The steel deck of a laboratory spin coater has an opening for dispensing hoses. When unused, it must be closed against spills, because electrics lie below.

Measured from the opening's centre, x right and y rearward:

- The opening is 33 × 23 mm, longer along x.
- A foam gasket surrounds it, 41 × 31 mm outside and 2 mm thick, in a recess 1.4 mm deep and 41.4 × 31.4 mm.
- The deck has blind M4 threads at x ±25, y 0.
- The round lid closes 1 mm above the deck. Its edge has a radius of 130 mm about a point at (-125, -116), and nothing may reach under it.
- The deck ends at x 47 and y 42.
- Splashes of resist, isopropanol, PGMEA and acetone are wiped off; 18 to 30 °C.
- A user must be able to remove the closure with a hex key.
- We build 150 machines a year.

A flat plate is enough, since the deck already holds the gasket and the threads. It is laser-cut from clear PET sheet, 3 mm thick, and needs no further work. How well the sheet stands repeated acetone splashes is still to be tested.

The plate is 63 × 36 mm. It passes the gasket's recess by 10.8 mm at each end and 2.3 mm at each side, so it comes to rest on the steel all round. The foam stands 2 - 1.4 = 0.6 mm above the deck before it is closed, and that is how far it gets squeezed. The screws therefore can't crush it.

Two 4.5 mm holes, 50 mm apart, take M4 screws outside the gasket, so the screws don't pierce the seal. The extra length at the ends is there for them.

The corners are rounded to 3 mm. The one nearest the lid stays more than 6 mm clear of its edge.

The part in build123d (millimetres):

```python
"""Slot cover."""

from build123d import *

CUT = Mode.SUBTRACT
UP = (0, 0, 1)
DOWN = (0, 0, -1)
CLEAR = {3: 3.4, 4: 4.5, 5: 5.5}


def facing(at, way, x_dir=None):
    return Plane(at, x_dir=x_dir, z_dir=way).location


COVER_W = 63
COVER_D = 36
COVER_T = 3
COVER_SCREWS = [Vector(-25, 0), Vector(25, 0)]


def boss(places, d, length, way=UP, mode=Mode.ADD):
    with Locations(*[facing(p, way) for p in places]):
        Cylinder(d / 2, length, align=(Align.CENTER, Align.CENTER, Align.MIN), mode=mode)


def drill(places, d, depth, way=DOWN):
    boss(places, d, depth, way, CUT)


with BuildPart() as p:
    with BuildSketch():
        RectangleRounded(COVER_W, COVER_D, 3)
    extrude(amount=COVER_T)
    drill(COVER_SCREWS, CLEAR[4], COVER_T, UP)

result = p.part
```
